- Hold the fixed end of a 16 mm ballscrew in a covered linear stage and pass its thrust, both ways, into the base.
- Datum: the point on the screw axis midway above two base dowels.
- Base: two ribs lie 27 mm below the axis, 10 to 40 mm to each side. The 6 mm dowels stand 8 mm out of them, 30 mm to each side.
- Bearings: a back-to-back 7201 pair, 32 mm outside, lies 0.6 to 20.6 mm from the datum towards the motor. The screw continues beyond.
- Retainer: a 44 mm square plate clamps the outer rings from the motor side. Its four 4.5 mm holes lie on a 42 mm circle, at 45°.
- Room: a carriage passes 25 mm above the axis; the ball nut stops 30 mm from the datum.
- Load: an estimated 3 kN axially in an end crash.
- Dry, indoors, under covers; 300 a year.

The block must keep the bearing pair square and on the dowelled axis while 3 kN pushes either way. I mill it from 6061-T6 bar: the bore and dowel holes need machining anyway.

- **Bearing seat:** 32 mm bore, 19.4 mm deep. The 20 mm pair stands 0.6 mm proud, so the retainer clamps the rings and not the block.
- **Shoulder:** a 26 mm through bore leaves a 3 mm step behind the outer ring. Thrust from the motor side presses it with 3,000 / 273 mm² = 11 MPa; the other way, four M4 retainer threads hold.
- **Body:** 40 × 78 × 50 mm. Its top leaves 7 mm over the bore and 2 mm under the carriage.
- **Screws:** four M6, sunk 10 mm, 22 × 60 mm apart. Tipping puts 3 kN × 27 / 31 / 2 = 1.3 kN at most on each far screw.
- **Dowel holes:** reamed 6.03 mm to slip on, 9 mm deep so the dowels cannot bottom.

The model, in FreeCAD:

```python
"""Bearing block. Housing seat 7201, for a matched pair set back to back.

The origin is on the screw axis in the motor-side face; x points away from the motor, z up. The datum is at x = 20.
"""

import FreeCAD as App
import Part
from FreeCAD import Vector
from math import cos, radians, sin

AXIS_Z = 45
SEAT_Z = 18
DOWEL_L = 20
DOWEL_IN = 12
DOWEL_SLIP = 6.03
LEAD_IN = 0.5  # chamfer of close fits
BEARING_D, BEARING_W, LIP_D = 32, 10, 26  # 7201
NIP = 0.6  # the outer rings stand proud by more than their width strays, so that the retainer clamps them
HOUSING_L = 40
HOUSING_W = 78
HOUSING_TOP = 23
RETAINER_PCD = 42
X = Vector(1, 0, 0)
Z = Vector(0, 0, 1)
BOTH = (-1, 1)


class Holes:
    def __init__(self, at, along, d, depth, pitch=0):  # with a pitch: tapped to that depth
        self.at = at
        self.along = along
        self.d = d
        self.depth = depth
        self.pitch = pitch


def circle_of(pcd, angles=(45, 135, 225, 315)):
    return [(pcd / 2 * cos(radians(a)), pcd / 2 * sin(radians(a))) for a in angles]


def core(holes):
    """The drilling under a thread."""
    return Holes(holes.at, holes.along, round(holes.d - holes.pitch, 1), holes.depth + 3 * holes.pitch)


def pilot(holes):
    """The drilling under a reamed hole."""
    return Holes(holes.at, holes.along, round(holes.d - 0.2, 1), holes.depth + 1)


HOUSING_GRID = [(x, s * 30) for x in (9, 31) for s in BOTH]
HOUSING_DOWELS = [(HOUSING_L / 2, s * 30) for s in BOTH]
BEARING_BORE = Holes([(0, 0, 0)], X, BEARING_D, 2 * BEARING_W - NIP)
LIP_BORE = Holes([(0, 0, 0)], X, LIP_D, HOUSING_L)
RETAINER_TAPS = Holes([(0, *p) for p in circle_of(RETAINER_PCD)], X, 4, 13, 0.7)
HOUSING_SEATS = Holes([(*p, HOUSING_TOP) for p in HOUSING_GRID], -Z, 11, 10)
HOUSING_HOLES = Holes(HOUSING_SEATS.at, -Z, 6.6, HOUSING_TOP + AXIS_Z - SEAT_Z)
SOLE_DOWELS = Holes([(*p, SEAT_Z - AXIS_Z) for p in HOUSING_DOWELS], Z, DOWEL_SLIP, DOWEL_L - DOWEL_IN + 1)


def drill(shape, *groups):
    for holes in groups:
        for p in holes.at:
            shape = shape.cut(Part.makeCylinder(holes.d / 2, holes.depth, Vector(*p), holes.along))
        if holes.pitch:
            shape = drill(shape, core(holes))
    return shape


def ream(shape, *groups):
    return drill(shape, *groups, *map(pilot, groups))


def lead_in(shape, holes):
    for p in holes.at:
        shape = shape.cut(Part.makeCone(holes.d / 2 + LEAD_IN, holes.d / 2, LEAD_IN, Vector(*p), holes.along))
    return shape


block = Part.makeBox(
    HOUSING_L, HOUSING_W, HOUSING_HOLES.depth,
    Vector(0, -HOUSING_W / 2, HOUSING_TOP - HOUSING_HOLES.depth),
)
block = drill(block, BEARING_BORE, LIP_BORE, RETAINER_TAPS, HOUSING_SEATS, HOUSING_HOLES)
block = ream(block, SOLE_DOWELS)
block = lead_in(block, BEARING_BORE)

result = block
Part.show(result)
```
